A small safety valve on a stovetop coffee maker's boiler needs a housing that opens a way for steam at 2 to 3 bar and about 140 °C. Inside go a 3.175 mm ball, a spring (3.2 mm outside, 0.3 mm wire, 11.6 mm free, 0.224 N/mm) and a washer 5 × 2.2 × 0.3 mm that must stay in for good. Measured inward from the boiler's outer face, a 6.6 mm counterbore for a 5 × 1 mm O-ring runs to 1.7 mm and an M6 × 0.75 thread from there to 9 mm; 200,000 housings are made a year, and a small spanner must turn them.

Spring load over inlet area sets the opening pressure. A 2.2 mm inlet has 3.8 mm², so 2.45 bar needs 0.93 N, or 4.16 mm of compression. That fixes the distance from the ball's seat to the washer's shoulder at 9.5 mm. Both are cut in one chucking, so the spring's length is right as long as the rim, which takes its push, holds the washer on the shoulder.

The body is turned from 8 mm hexagon bar in brass C260, which is ductile enough to fold. A 0.5 mm rim is bent over the washer to a 4 mm mouth, overlapping it by 0.5 mm all round. The 3.8 mm bore leaves 0.3 mm round the ball for steam.

Under the hexagon the shank is relieved to 5 mm for 1.5 mm. This seats the O-ring and gives the threading tool room to run out. The wall there is 0.6 mm, the thinnest in the shank.

The model, in CadQuery:

```python
"""Valve body."""

from math import cos, radians, tan
import cadquery as cq

HEX_AF, HEX_H, HEX_FACE_D, VALVE_RIM_T, VALVE_MOUTH_D = 8, 2.2, 7.4, 0.5, 4
WASHER_D = 5
WASHER_T = 0.3
WASHER_PLAY = 0.1
VALVE_D = 6
SHANK_L = 9
SHANK_RELIEF = 1.5
SHANK_CHAMFER = 0.5
VALVE_BORE, INLET_D, SEAT_Z, DRILL_POINT = 3.8, 2.2, -7.3, 118
SEAL_BORE = 5
VALVE_RIM_BORE = WASHER_D + WASHER_PLAY
VALVE_RIM_D = VALVE_RIM_BORE + 2 * VALVE_RIM_T
VALVE_H = HEX_H + WASHER_T + VALVE_RIM_T


def slope(angle):
    return tan(radians(angle))


r, rim, bore, inlet = VALVE_D / 2, VALVE_RIM_D / 2, VALVE_BORE / 2, INLET_D / 2
under, mouth = HEX_H + WASHER_T, VALVE_MOUTH_D / 2

section = [
    (inlet, -SHANK_L),
    (r - SHANK_CHAMFER, -SHANK_L),
    (r, SHANK_CHAMFER - SHANK_L),
    (r, -SHANK_RELIEF),
    (SEAL_BORE / 2, -SHANK_RELIEF),
    (SEAL_BORE / 2, 0),
    (HEX_FACE_D / 2 + HEX_H / slope(30), 0),
    (HEX_FACE_D / 2, HEX_H),
    (rim, HEX_H),
    (rim, VALVE_H),  # rim, folded over the washer
    (mouth, VALVE_H),
    (mouth, under),
    (VALVE_RIM_BORE / 2, under),
    (VALVE_RIM_BORE / 2, HEX_H),
    (bore, HEX_H),
    (bore, SEAT_Z + (bore - inlet) / slope(DRILL_POINT / 2)),
    (inlet, SEAT_Z),
]

hexagon = cq.Workplane("XY").polygon(6, HEX_AF / cos(radians(30))).extrude(SHANK_L, both=True)

result = (
    cq.Workplane("XZ")
    .polyline(section)
    .close()
    .revolve(360, (0, 0, 0), (0, 1, 0))
    .intersect(hexagon)
    .faces(">Z")
    .edges(cq.selectors.RadiusNthSelector(-1))
    .fillet(0.4)
)
```
